Vacuum table for wafers, on a levelled steel plate. Heights are from that plate, angles from +x.
- Holds round pieces of 25, 50, 75 and 100 mm. Areas left open must not spoil the others' vacuum, 0.8 bar below ambient.
- Four vacuum holes in the plate, 2.5 across, radius 9, at 0/90/180/270°. An O-ring seals outside radius 46.
- Fixing: six M3 threads on radius 51 from 0°; two 3 mm dowels on radius 51.5 at 150° and 270°, standing 3 high.
- Three 2 mm pins locate a 100 mm wafer and its flat: (0, 51), (48.3, ±13), standing 5 above the face.
- Levelling screws at radius 60, 6 across, rise to 5.2. They must stay free, and wafers must pass above them.
- 100 N on the face. Must come off and go back one way only.
- 200 a year.

Four sizes and four supply holes suggest four separate circuits. Nine ring grooves, 0.5 deep, lie at radii from 5.1 to 42.7. The first two serve 25 mm pieces, the next two 50, three more 75 and the last two 100.

Each group has a radial channel in the underside, 4.5 wide and 5 deep, and a 1 mm hole up to every groove. With a thickness of 8.5, 3 mm of steel stays between a channel and the grooves that it crosses. The channels are parted only by the ground underside on the plate, at least 5.8 mm wide. That saves three seals, but both faces must stay clean.

The disc is 420 stainless, turned to 110.5, which stays inside the levelling screws. Both faces are ground last, so they are flat and parallel. The dowels' unequal spacing fixes the position, and the locating pins are glued in.

The model, in build123d:

```python
"""Chuck."""

import math
from build123d import *

CLEAR = {2: 2.4, 3: 3.4, 4: 4.5, 5: 5.5, 6: 6.6}
SINK = {2: 4.2, 3: 6, 4: 8, 5: 10.2, 6: 11}  # counterbores
LEAD_IN = 0.3
DOWEL_FIT = 3.05
DOWEL_IN = 5
LOAD_R = 60
BARB_R = 9
CHUCK_D = 110.5
CHUCK_T = 8.5
CHUCK_SCREW_R = 51
CHUCK_SCREWS = 6
CHUCK_SINK = 4
CHUCK_EDGE = 0.2
GROOVES, GROOVE_FIRST, GROOVE_PITCH, GROOVE_D, GROOVE_DEPTH, SUCTION_D = 9, 5.1, 4.7, 1.5, 0.5, 1
GROOVE_RADII = [GROOVE_FIRST + k * GROOVE_PITCH for k in range(GROOVES)]
CHANNEL_W, CHANNEL_DEPTH = 4.5, 5
ZONES = {0: GROOVE_RADII[:2], 90: GROOVE_RADII[2:4], 180: GROOVE_RADII[4:7], 270: GROOVE_RADII[7:]}  # by direction: under wafers from 25, 50, 75 and 100 mm
WAFER_PINS, WAFER_PIN_L, WAFER_PIN_H = ((0, 51), (48.3, 13), (48.3, -13)), 10, 5  # SEMI M1 100 mm wafer and its flat
PIN_SEAT = 2.05
STACK_DOWELS, STACK_DOWEL_R = (150, 270), 51.5  # 120 degrees apart one way and 240 the other, so the chuck fits one way only
UNDER = Rot(180, 0, 0)


def polar(angle, r, t=0):
    """The point r out along a direction and t to its left."""
    c, s = math.cos(math.radians(angle)), math.sin(math.radians(angle))
    return r * c - t * s, r * s + t * c


def ray(angle, r, t=0, z=0):
    return Location((*polar(angle, r, t), z), (0, 0, angle))


def pitch_circle(r, count, first=0):
    return [polar(first + 360 * k / count, r) for k in range(count)]


def at_height(points, z):
    return [(x, y, z) for x, y in points]


def from_under(points, z=0):
    return [Pos(x, y, z) * UNDER for x, y in points]


def screw_hole(size, sink, depth):
    CounterBoreHole(CLEAR[size] / 2, SINK[size] / 2, sink, depth)


def outline(*points):
    """A polygon; a third number rounds that corner."""
    corners = [p[:2] for p in points]
    if sum(a[0] * b[1] - b[0] * a[1] for a, b in zip(corners, corners[1:] + corners[:1])) < 0:
        corners.reverse()
    with BuildSketch() as shape:
        Polygon(*corners, align=None)
        for x, y, r in (p for p in points if len(p) == 3):
            fillet(shape.vertices().sort_by_distance((x, y, 0))[0], r)
    return shape.sketch


def turned(profile, z0=0):
    """The half section (r, z) of a round piece whose underside lies at z0."""
    return Plane.XZ * outline(*[(r, z - z0, *corner) for r, z, *corner in profile])


def sink(sketch, z, depth):
    """Cuts a pocket from z upward."""
    extrude(Plane.XY.offset(z) * sketch, amount=depth, dir=(0, 0, 1), mode=Mode.SUBTRACT)


CHUCK_SCREW_AT = pitch_circle(CHUCK_SCREW_R, CHUCK_SCREWS)
PLATE_DOWEL_AT, CHUCK_DOWEL_AT = ([polar(a, r) for a in STACK_DOWELS] for r in (LOAD_R, STACK_DOWEL_R))
SUCTION_AT = [polar(a, r) for a, radii in ZONES.items() for r in radii]


def disc_rim(d, top, edge=LEAD_IN):
    return [(d / 2 - edge, 0), (d / 2, edge), (d / 2, top - edge), (d / 2 - edge, top)]


def chuck_channels():
    with BuildSketch() as channels:
        for angle, radii in ZONES.items():
            inner, outer = min(BARB_R, *radii), max(BARB_R, *radii)
            with Locations(ray(angle, (inner + outer) / 2)):
                SlotCenterToCenter(outer - inner, CHANNEL_W)
    return channels.sketch


with BuildPart() as chuck:
    revolve(turned([(0, 0), *disc_rim(CHUCK_D, CHUCK_T, CHUCK_EDGE), (0, CHUCK_T)]), Axis.Z)
    with Locations((0, 0, CHUCK_T - GROOVE_DEPTH + GROOVE_D / 2)):
        for r in GROOVE_RADII:
            Torus(r, GROOVE_D / 2, mode=Mode.SUBTRACT)
    sink(chuck_channels(), 0, CHANNEL_DEPTH)
    with Locations(*SUCTION_AT):
        Hole(SUCTION_D / 2)
    with Locations(*at_height(CHUCK_SCREW_AT, CHUCK_T)):
        screw_hole(3, CHUCK_SINK, CHUCK_T)
    with Locations(*from_under(CHUCK_DOWEL_AT)):
        Hole(DOWEL_FIT / 2, DOWEL_IN)
    with Locations(*at_height(WAFER_PINS, CHUCK_T)):
        Hole(PIN_SEAT / 2, WAFER_PIN_L - WAFER_PIN_H)

result = chuck.part
```
